The undriven end of a ball screw needs a support that leaves the screw free to change length. The same support serves a 2.7 m horizontal axis and a 1.4 m vertical one.

- Screw axis: 34 mm above a 6 mm aluminium floor, which can be drilled to suit.
- Bearing: 15 x 32 x 9 mm, held on the screw by a circlip on its outer side. From 5 to 40 °C the floor outgrows the screw by 1.0 mm.
- End stop: a rubber buffer, 25 mm across with an M6 x 15 stud, on the face toward the nut, 36 mm above the screw's axis.
- Stop load: 2,500 N on the horizontal axis. On the vertical one 5,000 N, where an end plate backs the support.
- A moving plate passes 90 mm above the floor.
- 160 a year.

Two jobs meet here: a sliding bearing seat and a stop that takes a stalled drive. The support is milled from a 6061 block, 83 high, 76 wide and 40 long, and passes 7 mm under the moving plate.

The 32 mm seat is 16.5 deep and ends at a shoulder with a 26 mm opening. The bearing sits 1.5 mm short of that shoulder, so 1.0 mm of growth never loads it.

The buffer pushes 70 mm above the floor. On the horizontal axis that makes 2,500 x 70 = 175 N m. The 40 mm length puts the pulled pair of foot screws 34 mm from the edge that the support tips about, so each carries about 175,000 / (2 x 34) = 2,600 N, which M6 bears. Their threads are 16 deep. A 6 mm pin in the middle of the foot takes the shear and keeps the screw's line when the support is refitted.

The part in OpenSCAD (millimetres):

```openscad
// Floating support. The bearing stands clear of the shoulder, and slides as the floor grows. On the vertical axis the end plate backs the support up.
// The origin lies on the screw's axis, in the outer face: z runs toward the nut, and x away from the floor, which lies at x = -34.

$fn = 96;

SCREW_W = 34;
BEARING_D = 32;
SHOULDER_D = 26;
PILLOW_W = 76;
PILLOW_H = 83;
FLOATING_L = 40;
PILLOW_BOLT_V = 31;
PILLOW_BOLT_END = 6;
FLOATING_SEAT = 16.5;
BOLT_D = 6;
PIN_D = 6;
PIN_DEPTH = 12;
BUFFER_UP = 36;
LEAD_IN = 0.5;
EDGE_R = 3;
PITCH = 1; // M6
eps = 0.01;

// A hole that runs from z = 0 toward +z.
module drill(d, depth) {
    translate([0, 0, -eps])
        cylinder(d = d, h = depth + eps);
}

module tapped(d, depth) {
    drill(d, depth);
    drill(d - PITCH, depth + 3 * PITCH);
}

// A seat on the z axis, with its lead-in.
module bore(d, depth) {
    drill(d, depth);
    translate([0, 0, -eps])
        cylinder(r1 = d / 2 + LEAD_IN + eps, r2 = d / 2, h = LEAD_IN + eps);
}

// Four screws bear the thrust's moment, and a pin its shear.
module pillow_foot_holes(length) {
    for (y = [-PILLOW_BOLT_V, PILLOW_BOLT_V], z = [PILLOW_BOLT_END, length - PILLOW_BOLT_END])
        translate([-SCREW_W, y, z])
            rotate([0, 90, 0])
                tapped(BOLT_D, 16);
    translate([-SCREW_W, 0, length / 2])
        rotate([0, 90, 0])
            drill(PIN_D, PIN_DEPTH);
}

module block_outline(low, high, wide) {
    translate([(low + high) / 2, 0])
        offset(r = EDGE_R / 2)
            square([high - low - EDGE_R, wide - EDGE_R], center = true);
}

difference() {
    linear_extrude(FLOATING_L)
        block_outline(-SCREW_W, PILLOW_H - SCREW_W, PILLOW_W);
    drill(SHOULDER_D, FLOATING_L + eps);
    bore(BEARING_D, FLOATING_SEAT);
    translate([BUFFER_UP, 0, FLOATING_L])
        rotate([180, 0, 0])
            tapped(BOLT_D, 17);
    pillow_foot_holes(FLOATING_L);
}
```
